Between the two belts that turn a robot's tool stands a short upright shaft, and this bracket holds it and tightens the second belt. Measure from the shaft's axis and from the bottom of the pocket in the arm's floor, on which the bracket stands. Two bearings, 12 x 24 x 6 mm, have their outer faces at 2.5 and 35.5 mm height; the upper one has a 26.5 x 1.5 mm flange. Between them a 33 mm pulley drives a 15 mm wide belt, centred at 19 mm, forward to a pulley three times as large 190 mm away, with up to 490 N. The first belt's large pulley turns above 37.8 mm. The pocket is 54 mm long, 64.2 mm wide and 9 mm deep, from 21 mm behind the axis to 33 mm in front, and two M5 screws come up 6 mm in front of the axis, 24 mm to each side, in slots with 4 mm of travel. A fixed post 58 mm in front can be pushed against. 1,000 a year.

The belt leaves the pulley forward on both sides, so the upper bearing's support has to stand between its two strands. A column at least 21 mm wide and 12 mm thick rises there, 18 mm in front of the axis, and carries a lug over the pulley. Even with half the belt's pull at the upper bearing, the column's root sees only 245 N × 24.5 mm / 504 mm³ = 12 MPa.

The bracket is milled from 6061, because both 24.02 mm bearing seats can be bored in one pass and so stay in line. The upper seat has a recess for the bearing's flange. The lower has no shoulder, so that bearing finds its own height.

The 8 mm base is 48 x 64 mm and slides in the pocket, guided by its width. An M5 thread through the column, level with the belt's middle, takes a jack screw that pushes against the post. Two M5 threads in the base then clamp it.

The part in build123d (millimetres):

```python
"""Idler bracket. It slides in the frame's pocket. A jack screw in its column pushes it back against the second belt's pull, and two screws from below clamp it.

The solid's x and y start at the shaft's axis, with +x forward; the pocket's bottom is at z = 481. OUTER, IDLER_X, IDLER_POCKET and IDLER_BOLTS have their x from the arm's elbow axis."""

import math
from collections import namedtuple
from build123d import *

OUTER = 350
FLOOR_Z = 481
Belt = namedtuple("Belt", "pitch width teeth small large")
SECOND_BELT = Belt(5, 15, 113, 18, 54)


def pitch_r(belt, teeth):
    return belt.pitch * teeth / (2 * math.pi)


def centres(belt):
    """The distance between the pulleys at which the belt is tight."""
    r1, r2, c = pitch_r(belt, belt.small), pitch_r(belt, belt.large), belt.pitch * belt.teeth / 3
    for _ in range(20):
        a = math.asin((r2 - r1) / c)
        c = (belt.pitch * belt.teeth - r1 * (math.pi - 2 * a) - r2 * (math.pi + 2 * a)) / (2 * math.cos(a))
    return c


IDLER_X = round(OUTER - centres(SECOND_BELT), 2)
SECOND_BELT_Z = 500
IDLER_BASE, IDLER_LUG_Z, IDLER_TOP, IDLER_BACK, IDLER_FRONT, IDLER_HALF = 8, 511, 516, 18, 30, 32
SLOT = 4
PITCH = {3: 0.5, 4: 0.7, 5: 0.8, 6: 1, 8: 1.25, 12: 1, 16: 0.75, 22: 1.5}  # fine above M8
UP = (0, 0, 1)
AFT = (-1, 0, 0)


def polar(r, angle):
    return r * math.cos(math.radians(angle)), r * math.sin(math.radians(angle))


def rod(d, z0, z1, at=(0, 0), top=None):
    """An upright round, or a cone that is top across at z1."""
    base = Plane((at[0], at[1], z0))
    return Solid.make_cone(d / 2, top / 2, z1 - z0, base) if top else Solid.make_cylinder(d / 2, z1 - z0, base)


def block(x0, x1, y0, y1, z0, z1):
    return Solid.make_box(x1 - x0, y1 - y0, z1 - z0, Plane((x0, y0, z0)))


def section(profile):
    """The half section of a round piece, from (diameter, z) corners; a third number chamfers that corner."""
    with BuildSketch(Plane.XZ) as sketch:
        Polygon(*[(d / 2, z) for d, z in chamfered(profile)], align=None)
    return sketch.sketch


def chamfered(profile):
    corners = []
    for k, (d, z, *size) in enumerate(profile):
        for other in (profile[k - 1], profile[(k + 1) % len(profile)]) if size else ():
            share = size[0] / math.hypot((other[0] - d) / 2, other[1] - z)
            corners.append((d + (other[0] - d) * share, z + (other[1] - z) * share))
        corners += [] if size else [(d, z)]
    return corners


def turned(profile):
    with BuildPart() as part:
        revolve(section(profile), Axis.Z)
    return part.part


Holes = namedtuple("Holes", "kind d depth at way")


def core_size(holes):
    """Diameter and full depth of what the drill leaves."""
    if holes.kind == "tap":
        return round(holes.d - PITCH[holes.d] + 0.001, 1), holes.depth + 2 * PITCH[holes.d]
    return (round(holes.d - 0.2, 1), holes.depth + 1) if holes.kind == "ream" else (holes.d, holes.depth)


def drilled(rows):
    """What the drills, taps and reamers take away."""
    cuts = []
    for holes in rows:
        d, depth = core_size(holes)
        point = 0 if holes.kind == "sink" else d / 2 * math.tan(math.radians(20))
        steps = [(d, holes.depth), (d, depth)] if d != holes.d else []
        cutter = turned([(0, 0), (holes.d, 0), (holes.d, holes.depth), *steps, (0, depth + point)]).solid()
        cuts += [cutter.moved(Location(Plane(p, z_dir=holes.way))) for p in holes.at]
    return cuts


IDLER_MIDDLE = (IDLER_FRONT - IDLER_BACK) / 2  # of the bracket's base, before the idler's axis
IDLER_POCKET = (IDLER_X + IDLER_MIDDLE, IDLER_FRONT + IDLER_BACK + SLOT + 2, 2 * IDLER_HALF + 0.2, 10)  # middle, length, width, corner
IDLER_BOLTS = [(IDLER_POCKET[0], y) for y in (24, -24)]
FACE_5M = 8.5
IDLER_D = 12
IDLER_BEARING, IDLER_FLANGE, IDLER_SEAT, IDLER_SPACER = (IDLER_D, 24, 6), (26.5, 1.5), 24.02, (15.5, 1)
IDLER_LOW, IDLER_HIGH = (SECOND_BELT_Z + side * (FACE_5M + 1 + IDLER_SPACER[1] + IDLER_BEARING[2]) for side in (-1, 1))  # the bearings' outer faces
LUG_R = 16
COLUMN_X = 18
COLUMN_HALF = 10.5
IDLER_BRACKET_HOLES = {"frame": Holes("tap", 5, IDLER_BASE + 2, [(x - IDLER_X, y, FLOOR_Z) for x, y in IDLER_BOLTS], UP),
                       "jack": Holes("tap", 5, IDLER_FRONT - COLUMN_X + 2, [(IDLER_FRONT, 0, SECOND_BELT_Z)], AFT)}


def idler_base():
    with BuildSketch() as plan:
        with Locations((IDLER_MIDDLE, 0)):
            RectangleRounded(IDLER_FRONT + IDLER_BACK, 2 * IDLER_HALF, IDLER_POCKET[3])
    return plan.sketch


def idler_lug():
    """A round over the bearing, and tangents from it to the column's front."""
    x, y = polar(LUG_R, math.degrees(math.atan2(COLUMN_HALF, IDLER_FRONT) + math.acos(LUG_R / math.hypot(COLUMN_HALF, IDLER_FRONT))))
    with BuildSketch() as plan:
        with BuildLine():
            Polyline((x, -y), (IDLER_FRONT, -COLUMN_HALF), (IDLER_FRONT, COLUMN_HALF), (x, y))
            ThreePointArc((x, y), (-LUG_R, 0), (x, -y))
        make_face()
    return plan.sketch


top = FLOOR_Z + IDLER_BASE
with BuildPart() as part:
    extrude(idler_base().moved(Pos(0, 0, FLOOR_Z)), IDLER_BASE, UP)
    extrude(idler_lug().moved(Pos(0, 0, top)), IDLER_TOP - top, UP)
    add(block(-IDLER_BACK, COLUMN_X, -20, 20, top, IDLER_LUG_Z), mode=Mode.SUBTRACT)
    add([rod(IDLER_SEAT, FLOOR_Z, IDLER_TOP), rod(IDLER_FLANGE[0] + 0.6, IDLER_HIGH - IDLER_FLANGE[1], IDLER_TOP)], mode=Mode.SUBTRACT)
    add(drilled(IDLER_BRACKET_HOLES.values()), mode=Mode.SUBTRACT)

result = part.part
```
